This part joins a drone's arm tube to its folding hinge. Datum: x outward from the hinge block's stop face, z up from the tube's axis.

- Tube: carbon, 25 mm outside, 1.5 mm wall, starting at x = 19. It must not turn.
- Hinge pin: 6 mm, across the arm at (8, -12), between bush flanges 30 mm apart.
- Open, it butts on two block ears, z = 15 to 23, 20 mm wide overall, with a 9.4 mm slot between.
- A 9 mm wide latch lever turns on a 3 mm pin at (20, 19). Its 6.4 mm coil spring stands at x = 32, seated at z = 13.5.
- Folded 90° down, its underside at z = -20 lies on a stop; nothing may reach lower.
- A 15.6 x 8.2 mm plug passes through to the tube.
- Load: 66 N upward at x = 536, proof twice that.
- Outdoors; 900 a year.

Thrust tries to lift the arm, so the pin pulls and the ears push. At proof load that is 70 N m over at least 27 mm, about 2.6 kN. I mill the sleeve from 6061 bar and cut the butt face and both pivots in one set-up, because their positions decide how the latch closes.

Below the ears the end face is relieved by 1 mm, so only the ears touch. The body is 29.8 mm wide, which leaves 0.2 mm between the flanges. The cable way is 21 mm, room for the plug and a rubber bush. It sits 2.5 mm above the tube's axis to clear the pin's bore, with 1 mm of metal between.

The tube enters a 25.1 mm bore, 45 mm deep. A 1.5 mm slit and two M3 screws in lugs underneath close it, and a rivet through the side stops the tube turning. The lugs end at z = -20, level with the sole.

CAD program (CadQuery, mm):

```python
"""Root sleeve."""

import math
import cadquery as cq

CLEAR = {3: 3.4, 4: 4.5, 5: 5.5}  # ISO 273, medium
LEAD_IN = 0.4
BLIND_HOLE = 3.3
BLIND_SEAT = 7
BLIND_STACK = 2.5
CLAMP_WALL, CLAMP_PLAY, CLAMP_LAND = 2, 0.1, 0.5
KEEL_W, KEEL_H, PINCH_OUT = 12, 5.5, 2  # the lugs' width and height, and the screws' axis, outside the barrel
LUG_END, LUG_PITCH, NOTCH_W, KEEL_BLEND, SPOT_FACE = 6, 14, 7, 6.5, 6
SLIT_W, SAW_D, SAW_IN = 1.5, 40, 1.5
ARM_D, ARM_WALL, ARM_GRIP = 25, 1.5, 45
ARM_RIVET = 23  # from each end of the tube: the two rivets set the rotor's axis upright
BLOCK_LOW = -20
ARM_WAY = 21
WAY_LIFT = 2.5
CHEEK_GAP = 32
SOLE_END = 26
PIVOT = (8, -12)
PIVOT_D = 6
BUSH_T = 1
SLEEVE_ROOT, SLEEVE_END, SLEEVE_FLOAT = 36, 64, 0.2
SLEEVE_W = CHEEK_GAP - 2 * BUSH_T - SLEEVE_FLOAT
EAR_W = 20
EAR_TOP = 23
SLOT_FLOOR = 15
BUTT_RELIEF = 1
LEVER_T = 9
LEVER_PLAY = 0.4
LATCH_Z = 19
LATCH_X = 20
LATCH_PIN = 3
DOWEL_PRESS = 0.02
SPRING_X = 32
SPRING_POCKET = 7
SPRING_SEAT = 13.5
SPRING_L = 13


def seat(d, depth, plane):
    """A flat-bottomed bore down from the plane, with a lead-in."""
    hole = (
        cq.Workplane("XZ")
        .polyline([(0, 0), (d / 2 + LEAD_IN, 0), (d / 2, -LEAD_IN), (d / 2, -depth), (0, -depth)])
        .close()
        .revolve(360, (0, 0, 0), (0, 1, 0))
    )
    return hole.val().moved(cq.Location(plane))


def on_side(x, y, z):
    """A place on a face that looks along y, away from the middle plane."""
    return cq.Plane(origin=(x, y, z), xDir=(1, 0, 0), normal=(0, math.copysign(1, y), 0))


def on_end(x, y=0, z=0):
    """A place on a face that looks along +x."""
    return cq.Plane(origin=(x, y, z), xDir=(0, 1, 0), normal=(1, 0, 0))


class Clamp:
    """A slit barrel along +x from root to end, with pinch lugs underneath; a rivet in its side clocks the tube."""

    def __init__(self, tube, wall, root, end, floor, lugs, rivet=None):
        self.root, self.end, self.floor = root, end, floor
        self.bore = tube + CLAMP_PLAY
        self.radius = tube / 2 + CLAMP_WALL
        self.square = self.radius + CLAMP_LAND
        self.keel = -self.radius - KEEL_H
        self.screws = [(end - LUG_END - k * LUG_PITCH, -self.radius - PINCH_OUT) for k in range(lugs)]
        self.notches = [(x - LUG_PITCH / 2, -self.square - NOTCH_W / 2) for x, z in self.screws[:max(lugs - 1, 1)]]
        self.saw = (self.screws[-1][0], SAW_IN - tube / 2 - SAW_D / 2)
        self.rivet = on_side(floor + rivet, tube / 2 - wall + BLIND_STACK, 0) if rivet else None

    def surround(self):
        """All that lies around the keyhole section of barrel and keel."""
        # centre of the blend between keel and barrel, and where it meets the barrel
        blend_y = KEEL_W / 2 + KEEL_BLEND
        blend_z = -math.sqrt((self.radius + KEEL_BLEND) ** 2 - blend_y ** 2)
        ratio = self.radius / (self.radius + KEEL_BLEND)
        meet_y, meet_z = blend_y * ratio, blend_z * ratio
        return (
            cq.Workplane("YZ", origin=(self.root, 0, 0))
            .circle(2 * self.radius)
            .moveTo(KEEL_W / 2, self.keel)
            .lineTo(KEEL_W / 2, blend_z)
            .tangentArcPoint((meet_y, meet_z), relative=False)
            .threePointArc((0, self.radius), (-meet_y, meet_z))
            .tangentArcPoint((-KEEL_W / 2, blend_z), relative=False)
            .lineTo(-KEEL_W / 2, self.keel)
            .close()
            .extrude(self.end - self.root)
        )

    def cut(self, blank):
        part = blank.cut(self.surround())
        part = part.cut(seat(self.bore, self.end - self.floor, on_end(self.end)))
        part = part.cut(
            cq.Workplane("XZ")
            .pushPoints([(x, z - NOTCH_W / 2) for x, z in self.notches])
            .slot2D(2 * NOTCH_W, NOTCH_W, 90)
            .extrude(KEEL_W, both=True)
        )
        for x, z in self.screws:
            part = (
                part
                .cut(cq.Workplane(on_side(x, 0, z)).circle(CLEAR[3] / 2).extrude(KEEL_W / 2))
                .cut(cq.Workplane(on_side(x, 0, z)).circle(3 / 2).extrude(-KEEL_W))
                .cut(cq.Workplane(on_side(x, KEEL_W / 2, z)).circle(SPOT_FACE / 2).extrude(KEEL_W))
            )
        part = part.cut(
            cq.Workplane("XZ")
            .center(self.saw[0] + SAW_D / 2, self.saw[1])
            .slot2D(2 * SAW_D, SAW_D)
            .extrude(SLIT_W / 2, both=True)
        )
        if self.rivet:
            part = (
                part
                .cut(cq.Workplane(self.rivet).circle(BLIND_SEAT / 2).extrude(CLAMP_WALL))
                .cut(cq.Workplane(self.rivet).circle(BLIND_HOLE / 2).extrude(-2 * CLAMP_WALL))
            )
        return part


SLEEVE_CLAMP = Clamp(ARM_D, ARM_WALL, SLEEVE_ROOT, SLEEVE_END, SLEEVE_END - ARM_GRIP, 2, ARM_RIVET)
# corners (x, z) or (x, z, radius)
SLEEVE_SIDE = [(0, SLOT_FLOOR), (BUTT_RELIEF, 12, 7), (BUTT_RELIEF, BLOCK_LOW, 8), (SOLE_END, BLOCK_LOW, 6), (33, -13.7, 7), (41, BLOCK_LOW, 2), (SLEEVE_END, BLOCK_LOW),
               (SLEEVE_END, SLOT_FLOOR), (32, SLOT_FLOOR, 7), (25, EAR_TOP, 4), (0, EAR_TOP, 1)]

sleeve = (
    cq.Workplane("XZ")
    .polyline([corner[:2] for corner in SLEEVE_SIDE])
    .close()
    .extrude(SLEEVE_W / 2, both=True)
)
for x, z, *radius in SLEEVE_SIDE:
    if radius:
        sleeve = sleeve.edges(cq.selectors.NearestToPointSelector((x, 0, z))).fillet(radius[0])

# two ears stay, with the lever between them
sleeve = sleeve.cut(
    cq.Workplane("XY", origin=(0, 0, SLOT_FLOOR))
    .rect(2 * SLEEVE_ROOT, LEVER_T + LEVER_PLAY)
    .pushPoints([(0, -(SLEEVE_W + EAR_W) / 4), (0, (SLEEVE_W + EAR_W) / 4)])
    .rect(2 * SLEEVE_ROOT, (SLEEVE_W - EAR_W) / 2)
    .extrude(EAR_TOP)
)
sleeve = (
    sleeve
    .cut(cq.Workplane(on_end(0, 0, WAY_LIFT)).circle(ARM_WAY / 2).extrude(SLEEVE_CLAMP.floor))
    .cut(seat(PIVOT_D, SLEEVE_W, on_side(PIVOT[0], SLEEVE_W / 2, PIVOT[1])))
    .cut(
        cq.Workplane("XZ", origin=(LATCH_X, 0, LATCH_Z))
        .circle((LATCH_PIN - DOWEL_PRESS) / 2)
        .extrude(SLEEVE_W / 2, both=True)
    )
    .cut(cq.Workplane("XY", origin=(SPRING_X, 0, SPRING_SEAT)).circle(SPRING_POCKET / 2).extrude(SPRING_L))
)

result = SLEEVE_CLAMP.cut(sleeve)
```
